A trolley's upright spray boom stands on a removable foot plate, 90 mm wide, and this piece joins that plate to the chassis. The chassis ends in a horizontal round tube of 27 mm; its axis is the datum. The foot plate lies flat at the level of the tube's top plus this piece's thickness. Two M8 bolts hold it, 30 mm each side of the centreline and 31.5 mm outboard of the tube's axis, with nuts reached from below. The boom puts 100 N on the joint, and 300 N over a bump. It stands 130.5 mm outboard of the tube's axis, and a stay higher up steadies it. It is washed down daily. Build 100 a year.

A flat plate welded on top of the tube is enough, since the bolts only need a ledge outside it. I cut it from 4.76 mm S235 by laser, 90 mm wide to match the foot plate and 56 mm deep, with 4 mm corners.

It starts 10.5 mm inboard of the tube's axis, so it rests across the tube's crown and can be welded along both sides of the contact. It ends 14 mm beyond the bolts. The holes are 9 mm, which gives M8 bolts some room to align the boom. The nuts clear the tube's side.

On a bump, without the stay's help, 300 N × 130.5 mm gives 39 N m at the tube, and 39 N m / 340 mm³ is 115 MPa, about half of the 235 MPa at which S235 yields. The plate is coated with the chassis.

The model, in CadQuery:

```python
"""Foot tab. The origin is the middle of its underside, 17.5 mm outboard of the tube's axis and 13.5 mm above it; y points outboard.
FOOT_Y0, FOOT_Y1 and FOOT_BOLT_Y count from the trolley's own zero, which puts the tube's axis at 706.5."""

import cadquery as cq

T5 = 4.76
CLEAR = {3: 3.4, 4: 4.5, 5: 5.5, 6: 6.6, 8: 9, 10: 11, 12: 13.5}
FOOT_W, FOOT_Y0, FOOT_Y1, FOOT_BOLT_X, FOOT_BOLT_Y = 90, 696, 752, 30, 738


def strap_plate(length, width, t, holes=(), d=0, r=4):
    plate = cq.Workplane("XY").rect(length, width).extrude(t).edges("|Z").fillet(r)
    if holes:
        plate = plate.cut(cq.Workplane("XY").pushPoints(holes).circle(d / 2).extrude(t))
    return plate


result = strap_plate(FOOT_W, FOOT_Y1 - FOOT_Y0, T5, [(x, FOOT_BOLT_Y - (FOOT_Y0 + FOOT_Y1) / 2) for x in (-FOOT_BOLT_X, FOOT_BOLT_X)], CLEAR[8])
```
